Four uprights carry the deck of a robot's welded inner frame, each standing on a steel foot plate 34 mm wide and ending 248 mm higher under a cross rail of 25 mm square tube, to which it is welded as it is to the foot. A printer shelf passes with its edge 13.5 mm from the upright's axis, and a guest leaning on the robot's screen can put about 300 N along one upright and 25 N sideways at its top. The maker needs 800 a year.

The loads are small, so fit and welding settle the section. The shelf's edge allows 13.5 mm from the axis. A 25 mm square tube reaches 12.5 and clears it by 1 mm; a 30 mm tube would foul it. The 25 mm width is also flush with the rail above and leaves at least 4.5 mm of foot on each side for the weld.

With a 1.5 mm wall in S235, 300 N on 135 mm² is 2 MPa. The side load gives 25 × 248 = 6.2 N m at the foot, about 6 MPa. A thinner wall would be strong enough, but harder to weld without burning through.

The tube is sawn square to 248 mm. Foot and rail close both its ends, so a 4 mm hole in one face, 30 mm above the foot, lets hot gas out while the last seam is welded.

The model, in CadQuery:

```python
"""Post."""

import cadquery as cq

PLATE = 4
FOOT_PLATE = 8
TUBE, TUBE_WALL, TUBE_CORNER, VENT = 25, 1.5, 3, 4
CHASSIS_Z = 120
CHASSIS_TOP = CHASSIS_Z + PLATE
RAIL_Z = 380
POST_LONG = RAIL_Z - CHASSIS_TOP - FOOT_PLATE


def rounded_bar(size, corner, long):
    return cq.Workplane("XY").rect(size, size).extrude(long).edges("|Z").fillet(corner)


def square_tube(long, vent=None):
    tube = rounded_bar(TUBE, TUBE_CORNER, long).cut(
        rounded_bar(TUBE - 2 * TUBE_WALL, TUBE_CORNER - TUBE_WALL, long)
    )
    if vent:
        tube = tube.cut(cq.Workplane("YZ").center(0, vent).circle(VENT / 2).extrude(TUBE))
    return tube


post = square_tube(POST_LONG, vent=30)

result = post
```
